A toy robot's eyes are two coloured shapes on a flat opal sheet, lit from behind by ice-blue LEDs and seen through a smoked visor. The visible window is 59 mm wide and 31 mm high; the eyes' centres lie 14.5 mm to either side of its middle and 16.2 mm above its lower edge. Design the piece that makes one eye. It carries no load, must stay put in a dry room for years, and 100,000 are needed a year.

Only colour and outline matter here, so I cut the eye from self-adhesive blue PET film, 0.2 mm thick, on a steel-rule die. Printing the sheet would also work, but film needs no ink that holds on the opal plastic, and the die is cheap.

The outline is two smooth curves, a nearly straight lid and a round bowl, which meet in two corners. It is about 17 mm wide and 19 mm high, so both eyes stay well inside the window with a clear gap between them.

The pupil is an oval hole of 6 x 7.4 mm, where the sheet shines through unfiltered and looks brightest. It sits 2.4 mm off centre. The same piece is used on both sides without turning it over, so both eyes glance the same way and one die serves all.

The part in build123d (millimetres):

```python
"""Eye filter."""

from build123d import *

FILM_T = 0.2
PUPIL_X = 2.4
PUPIL_W = 6
PUPIL_H = 7.4
EYE_LID = [(7.2, 9.5), (1.5, 7.5), (-3.8, 5.7), (-7.8, 3.8)]
EYE_BOWL = [(-7.8, 3.8), (-8.4, 0), (-4.6, -7.3), (0.2, -9), (6.8, -5.3), (8.6, 1.5), (7.2, 9.5)]

with BuildPart() as eye:
    with BuildSketch():
        with BuildLine():
            Spline(*EYE_LID)
            Spline(*EYE_BOWL)
        make_face()
        with Locations((PUPIL_X, 0)):
            Ellipse(PUPIL_W / 2, PUPIL_H / 2, mode=Mode.SUBTRACT)
    extrude(amount=FILM_T)

result = eye.part
```
